Behind the column of a table tennis ball launcher, a small motor drives the ball feeder through three pairs of gears; this piece encloses them and carries their rear ends. Measure from the main shaft's axis (x right seen from the front, z up) and rearward from the column's mounting plane. The 12 mm main shaft turns at 30 rpm and ends at 27.5, behind a 73.4 mm gear that ends at 21.7 with its hub. Two 4 mm steel pins, from -1 to 27, stand at (0.8, 48.8) and (-24.1, 34.4), in blind seats of the column; their gears, 44 and 49.1 mm across, end at 6 and 12.5, and the pinions behind them, 11.7 and 14.6 mm across, at 13 and 20.3. The motor, 33 mm across, has its face at (24.5, 57.4), 11.5 back, with an 8 mm boss and two M3 holes 17 mm apart. The column offers bosses for 2.9 mm tapping screws at (±55, -57) and (±32, 90). At a stall of 1 N m the shaft's rear bearing takes about 50 N. Room ends at x = ±63 and 39 back. Two 1.3 mm motor leads leave upward. Make 20,000 a year.

One ABS moulding positions motor, pins and shaft together, so their centre distances at this end come from a single mould half and not from assembly. The parting is flat, on the flange that meets the column.

The motor sits in a cup sunk into the case, which brings its pinion up to the first gear and keeps the whole drive shallow. The cup's floor is 2.5 mm thick, recessed to 2 mm under the screw heads, so M3 x 5 screws reach 3 mm into the motor.

The pins press into bores of 3.94 mm. These are blind, with 1.5 mm of floor behind, and the column's seats are blind too, so a pin can't creep out. The main shaft runs directly in a 12.25 mm bore about 5.5 mm long. At 50 N that is 50 / (12 x 5.5) = 0.8 MPa, slight for a shaft at 30 rpm.

Walls are 2.5 mm, but 1.8 mm round the side of the motor's cup. A small fork on the back pinches the two motor leads in a 2.4 mm gap and keeps pull off the solder tags.

CAD program (build123d, mm):

```python
"""Gear case. The main shaft's axis lies at x = 0, z = 82, and the column's mounting plane at y = 24; y runs rearward."""

import math
from build123d import *

PASSAGE = 43                    # clear width of the ball channel in the column
WALL, THIN = 2.5, 2             # the case's walls, and the cup's floor under the screw heads
DRAFT = 0.6
CLEAR = 3.2
WELL = 6.2
GROOVE_Y = PASSAGE / 2
PLATE_Y = GROOVE_Y + WALL                           # the column's mounting plane
ROTOR_Z = 82
SHAFT = 12
GEAR_PIN = 4
PINION = 12
STAGES = [(0.6, 72), (0.8, 60), (1, 72)]            # module and teeth of each wheel, from the motor on: 180 to 1
STAGE_Y = [(26, 30), (31.5, 36.5), (37.5, 44.5)]
STAGE_WAYS = (20, 30, 125)                          # direction from each wheel to its pinion
CASE_HALF, CASE_Z, CASE_Y, FEED_MOTOR_Y = 53, (40, 166), 46, 35.5
CASE_SCREWS = [(-55, 25), (55, 25), (-32, 172), (32, 172)]
MOTOR_HOLES, PIN_LONG, FORK = 17, 28, (0, 161)
PIN_END = PLATE_Y - 1 + PIN_LONG


def front(y):
    """Sketch plane (x, z) at y, facing the player."""
    return Plane.XZ.offset(-y)


def tan(angle):
    return math.tan(math.radians(angle))


def polar(r, angle, centre=(0, 0)):
    return centre[0] + r * math.cos(math.radians(angle)), centre[1] + r * math.sin(math.radians(angle))


def rect(x0, x1, y0, y1, r=0):
    with BuildSketch() as s:
        with Locations(((x0 + x1) / 2, (y0 + y1) / 2)):
            RectangleRounded(abs(x1 - x0), abs(y1 - y0), r) if r else Rectangle(abs(x1 - x0), abs(y1 - y0))
    return s.sketch


def discs(d, *centres):
    with BuildSketch() as s:
        with Locations(*(centres or [(0, 0)])):
            Circle(d / 2)
    return s.sketch


def poly(*points):
    with BuildSketch() as s:
        with BuildLine():
            Polyline(*points, close=True)
        make_face()
    return s.sketch


def prism(outline, plane, length, draft=0):
    """The outline drawn from the plane along its normal (or against it), narrowing by the draft (or widening)."""
    solids = []
    for face in outline.faces():
        solid = Solid.extrude(face, (0, 0, length))
        if draft:
            walls = [f for f in solid.faces() if f.bounding_box().size.Z > abs(length) / 2]
            solid = solid.draft(walls, Plane.XY, draft if length > 0 else -draft)
        solids.append(plane.location * solid)
    return Part(solids)


def pad(outline, plane, length, draft=0):
    add(prism(outline, plane, length, draft))


def pocket(outline, plane, length, draft=0):
    add(prism(outline, plane, length, draft), mode=Mode.SUBTRACT)


def spun(section, axis=Axis.Z, plane=Plane.XZ, angle=360):
    """A section (r, along) revolved."""
    return Solid.revolve(plane.location * section.face(), angle, axis)


def sunk(d, centres, plane, length, lead=0.4, draft=DRAFT):
    """Cored holes from the plane inward, each with a lead-in."""
    way = math.copysign(1, length)
    hole = spun(poly((0, 0), (d / 2 + lead, 0), (d / 2, way * lead), (d / 2 - (abs(length) - lead) * tan(draft), length), (0, length)))
    add([plane.location * Pos(*c) * hole for c in centres], mode=Mode.SUBTRACT)


ROTOR = (0, ROTOR_Z)
AXES = [ROTOR]                  # of the motor, the two transfer gears and the main gear
for (module, count), way in zip(STAGES[::-1], STAGE_WAYS[::-1]):
    AXES.insert(0, polar(module * (count + PINION) / 2, way, AXES[0]))


def case_body(by=0):
    """The gear case's room, grown by so much, but by only 0.7 of it at the side of the motor's cup, which is sunk into it."""
    with BuildPart() as body:
        pad(rect(-CASE_HALF + WALL - by, CASE_HALF - WALL + by, CASE_Z[0] + WALL - by, CASE_Z[1] - WALL + by, 14 + by), front(PLATE_Y), PLATE_Y - CASE_Y - by, DRAFT)
        pocket(discs(2 * (18.7 - by * 0.7), AXES[0]), front(FEED_MOTOR_Y - WALL + by), -20, -DRAFT)
    return body.part


FEED_MOTOR_SCREWS = [polar(MOTOR_HOLES / 2, STAGE_WAYS[0] + s * 90, AXES[0]) for s in (-1, 1)]

with BuildPart() as case:
    add(case_body(WALL))
    pad(rect(-60, 60, CASE_SCREWS[0][1] - 5, CASE_SCREWS[2][1] + 5, 5), front(PLATE_Y), -WALL)
    add(case_body(), mode=Mode.SUBTRACT)
    pocket(discs(CLEAR, *CASE_SCREWS), front(PLATE_Y), -WALL)
    pocket(discs(8.2, AXES[0]) + discs(3.3, *FEED_MOTOR_SCREWS), front(FEED_MOTOR_Y), WALL)
    pocket(discs(WELL, *FEED_MOTOR_SCREWS), front(FEED_MOTOR_Y - THIN), 1)
    for s in (-1, 1):  # a fork pinches the motor's two leads
        pad(rect(FORK[0] + s * 1.2, FORK[0] + s * 3, FORK[1] - 2.5, FORK[1] + 2.5), front(CASE_Y + WALL), -6, DRAFT)
    pad(discs(SHAFT + 5, ROTOR), front(CASE_Y + WALL), -3, DRAFT)
    sunk(SHAFT + 0.25, [ROTOR], front(CASE_Y), -6)
    for axis, end in zip(AXES[1:3], (STAGE_Y[1][1] + 0.8, STAGE_Y[2][1] + 0.3)):
        pad(discs(GEAR_PIN + 4, axis), front(CASE_Y), CASE_Y - end, DRAFT)
        pad(discs(GEAR_PIN + 4, axis), front(CASE_Y + WALL), CASE_Y + WALL - PIN_END - 1.5, DRAFT)
        sunk(GEAR_PIN - 0.06, [axis], front(end), end - PIN_END, draft=0)

result = case.part
```
